This shaft turns in two bearing units and drives a ball nut along a router axis. 20,000 are needed a year. Positions run from the drive end.

- 0 to 15 mm: coupling on 10 h7.
- 15 to 29: M12 x 1 locknut.
- 29 to 54: bearings on 12 h6, drawn against a shoulder at 54.
- Far end: 6000 bearing, 10 mm bore and 8 wide, against a shoulder, kept on by a DIN 471 circlip.
- Between them: 3.175 mm balls on a 16.2 mm circle, left-hand lead 5, touching at 45 degrees. The nut is 42 mm long and travels at least 170. It is wound on from the far end.
- In the nut's returns, balls cross the track with their undersides on a 15.62 mm circle.
- Thrust: 1,000 N either way for 300 million turns; 6 kN with 5.3 N m in a crash.
- Overall length: up to 330 mm.

The balls need a hard track, while the thread and seats are better left soft and tough. C45 allows both: it is turned, the track is induction hardened and polished, and the seats are ground.

The land is 15.5 mm in diameter, so returning balls clear it by 0.06 mm. The Gothic-arch groove has a root of 13.0 mm. That is above both bearing seats, so the groove runs out at each end without cutting them.

A 235 mm track gives the 42 mm nut 193 mm of travel and makes the shaft 300 mm long.

Reliefs 1.5 mm wide let the grinding wheel run out at both shoulders. The thread's relief, 10.6 mm in diameter, is the weakest section under pull: 6,000 N / 88 mm² = 68 MPa.

The thrust shoulder's edge is broken by only 0.25 mm, to keep bearing area. The far end of the track has 0.75 mm, where the nut is wound on. A centre hole in the drive end supports turning and grinding.

CAD program (build123d, mm):

```python
"""Screw shaft."""

from math import cos, hypot, pi, radians, sin, sqrt, tan
from build123d import *

CHAMFER = 0.5
RELIEF_W, RELIEF_DEPTH = 1.5, 0.25  # run-out for the grinding wheel at a shoulder
LEAD = 5  # single start, left hand
BALL_D = 3.175  # 1/8 inch
PITCH_D = 16.2  # through the balls' centres
ARCH_R, CONTACT = 1.67, 45  # both arcs of the Gothic arch, and the contact angle
RAMP = 25  # degrees: past the loaded ball's contact each arc runs out in a straight flank, which a ball climbs at the deflector
LIP_EDGE = 0.2  # broken off the groove's edges
FLANK_PLAY = 0.004  # from a ball to each flank, for 0.02 of axial play, which is set by the balls' size class
BALL_ROOM = BALL_D / 2 * hypot(1, LEAD / (pi * PITCH_D) * cos(radians(CONTACT)))  # the groove runs aslant, so a ball needs more than its radius
ARCH_SHIFT = (ARCH_R - BALL_ROOM - FLANK_PLAY) * sin(radians(CONTACT))
ARCH_DEPTH = sqrt(ARCH_R**2 - ARCH_SHIFT**2) - ARCH_SHIFT
LENGTH, TRACK_D = 300, 15.5
THRUST_CHAMFER, TRACK_CHAMFER = 0.25, 0.75  # at the fixed bearings' shoulder, and where the nut is wound on
STUB_D, STUB_L = 10, 15  # h7, for the coupling
CENTRE_D, CENTRE_ANGLE = 4.25, 60  # DIN 332-A
PILOT_D, PILOT_DEPTH = 2, 4  # keeps the centre's point free
THREAD_L = 14
THREAD_RELIEF_D, THREAD_RELIEF_W = 10.6, 1.5
SEAT_D, SEAT_L = 12, 25  # h6, for the bearings of a BK12 unit
JOURNAL_D, JOURNAL_L = 10, 11  # h6, for the 6000 bearing of a BF12 unit
CLIP_D, CLIP_W, CLIP_AT = 9.6, 1.15, 8  # groove for a DIN 471 circlip, from the shoulder
SEAT_FROM = STUB_L + THREAD_L
TRACK_FROM, TRACK_TO = SEAT_FROM + SEAT_L, LENGTH - JOURNAL_L
TRACK_TURNS = range(TRACK_FROM // LEAD - 1, TRACK_TO // LEAD + 2)
NECKS = [(THREAD_RELIEF_D, SEAT_FROM - THREAD_RELIEF_W, THREAD_RELIEF_W),  # diameter, start, width
         (SEAT_D - 2 * RELIEF_DEPTH, TRACK_FROM - RELIEF_W, RELIEF_W),
         (JOURNAL_D - 2 * RELIEF_DEPTH, TRACK_TO, RELIEF_W),
         (CLIP_D, TRACK_TO + CLIP_AT, CLIP_W)]
ON_BASE = (Align.CENTER, Align.CENTER, Align.MIN)


def coil(section, turns=1):
    """A section in the XZ plane, swept up the track."""
    return sweep(section, Helix(LEAD, LEAD * turns, PITCH_D / 2, lefthand=True), is_frenet=True, mode=Mode.PRIVATE)


def arch_point(angle):
    """Depth beyond the balls' centres, and half the groove's width, so many degrees down an arc."""
    return ARCH_R * sin(radians(angle)) - ARCH_SHIFT, ARCH_R * cos(radians(angle)) - ARCH_SHIFT


def groove_lip(land_d):
    """The same, where the straight flank meets the broken edge of the shaft's land or the nut's bore."""
    (depth, half), lip = arch_point(RAMP), abs(land_d - PITCH_D) / 2 + LIP_EDGE
    return lip, half + (depth - lip) * tan(radians(RAMP))


def groove_turn(land_d):
    """One turn of the Gothic-arch groove in the shaft's land or the nut's bore, with its edges broken."""
    side, r = (1 if land_d > PITCH_D else -1), PITCH_D / 2
    (depth, half), (lip, lip_half) = arch_point(RAMP), groove_lip(land_d)
    with BuildSketch(Plane.XZ, mode=Mode.PRIVATE) as arch:
        with BuildLine():
            RadiusArc((r + side * depth, half), (r + side * ARCH_DEPTH, 0), side * ARCH_R)
            Polyline((r + side * depth, half), (r + side * lip, lip_half), (r, lip_half + lip), (r, 0))
            mirror(about=Plane.XZ)
        make_face()
    return coil(arch.sketch)


with BuildPart() as shaft:
    with Locations((0, 0, TRACK_FROM)):
        Cylinder(TRACK_D / 2, TRACK_TO - TRACK_FROM, align=ON_BASE)
    chamfer(shaft.edges().sort_by(Axis.Z)[0], THRUST_CHAMFER)
    chamfer(shaft.edges().sort_by(Axis.Z)[-1], TRACK_CHAMFER)
    for d, start, end, free in ((SEAT_D, STUB_L, TRACK_FROM, 0), (STUB_D, 0, STUB_L, 0), (JOURNAL_D, TRACK_TO, LENGTH, -1)):
        with Locations((0, 0, start)):
            Cylinder(d / 2, end - start, align=ON_BASE)
        chamfer(shaft.edges().sort_by(Axis.Z)[free], CHAMFER)
    with BuildSketch(Plane.XZ):
        for d, start, width in NECKS:
            with Locations((d / 2, start)):
                Rectangle(TRACK_D, width, align=Align.MIN)
    revolve(axis=Axis.Z, mode=Mode.SUBTRACT)
    with Locations(Plane.XY.reverse()):
        CounterSinkHole(PILOT_D / 2, CENTRE_D / 2, PILOT_DEPTH, CENTRE_ANGLE)
    turn = groove_turn(TRACK_D)
    add([Pos(0, 0, k * LEAD) * turn for k in TRACK_TURNS], mode=Mode.SUBTRACT)

result = shaft.part
```
